Background: in a sewing box with three stepping trays, the middle tray carries two legs on its back. When the box is open, they stand on the table and hold up the overhang. We need the tray's back wall, 10,000 a year.

Heights are from the wall's base, lengths from its middle.

- The tray is 352 mm long. The top tray lands on the rim at 51 mm.
- The end walls are 10 mm thick, with fingers at 0–5, 11–17, 23–29, 35–41 and 47–51 mm.
- The base is glued to a flat floor panel that also locates it from inside.
- The legs are 20 mm wide, centred 117 mm either side of the middle. Each has two 3.5 mm wood screws, at heights 12 and 33 mm, reaching 7 mm into the wall.
- Each leg pushes up with as much as 55 N.
- No screw tip may show inside the tray.

The legs decide this wall. Their screws reach 7 mm in, so 10 mm pine takes pilot holes 7.5 mm deep and keeps 2.5 mm of wood over them on the tray side. The pilots are 2.3 mm, small enough for a 3.5 mm thread to bite. Two per leg, 21 mm apart, stop the leg from turning, and each carries about 55 / 2 = 28 N across the screw.

The blank is planed strip with the grain lengthwise, 352 x 51 mm. A disc cutter notches both ends through the full thickness of the end walls, leaving four fingers 5.9 mm wide in 6.1 mm spaces. The outer edges are rounded to 1 mm, while the base stays square for the glue line to the panel.

The model, in CadQuery:

```python
"""Middle back."""

import cadquery as cq

LENGTH = 352
WALL = 10
MIDDLE_H = 53
EDGE = 1  # radius of the outer edges; the others are eased by sanding and drawn sharp
FINGER, GLUE_GAP = 6, 0.1
FIRST_FINGER = 5
LIP = 2
LEG_X = 117
LEG_SCREW_Z = (14, 35)
SCREW = dict(d=3.5, length=16, clear=3.8, pilot=2.3, depth=7.5)
OUTSIDE = "XZ"  # of a wall: x along it, y up from its base


def pair(x):
    return (-x, x)


def notches(height, first, at_base):
    """Middle height of each notch in a wall's end."""
    lines = [first - FINGER, *range(first, height - 2, FINGER)]
    return [z + FINGER / 2 for z in lines[0 if at_base else 1::2]]


def finger_wall(length, height, at_base, first=FIRST_FINGER):
    """A wall along x with its outer face on y = 0 and its rim up; at_base: its lowest notch is open."""
    wall = (
        cq.Workplane("XY")
        .box(length, WALL, height, centered=(True, False, False))
        .edges("not (<Z or >Y)")
        .fillet(EDGE)
    )
    cutter = (
        cq.Workplane(OUTSIDE)
        .pushPoints([(x, z) for z in notches(height, first, at_base) for x in pair(length / 2)])
        .rect(2 * WALL, FINGER + GLUE_GAP)
        .extrude(-WALL)
    )
    return wall.cut(cutter)


LEG_PILOTS = [(x, z - LIP) for x in pair(LEG_X) for z in LEG_SCREW_Z]

result = (
    finger_wall(LENGTH, MIDDLE_H - LIP, at_base=True)
    .copyWorkplane(cq.Workplane(OUTSIDE))
    .pushPoints(LEG_PILOTS)
    .hole(SCREW["pilot"], SCREW["depth"])
)
```
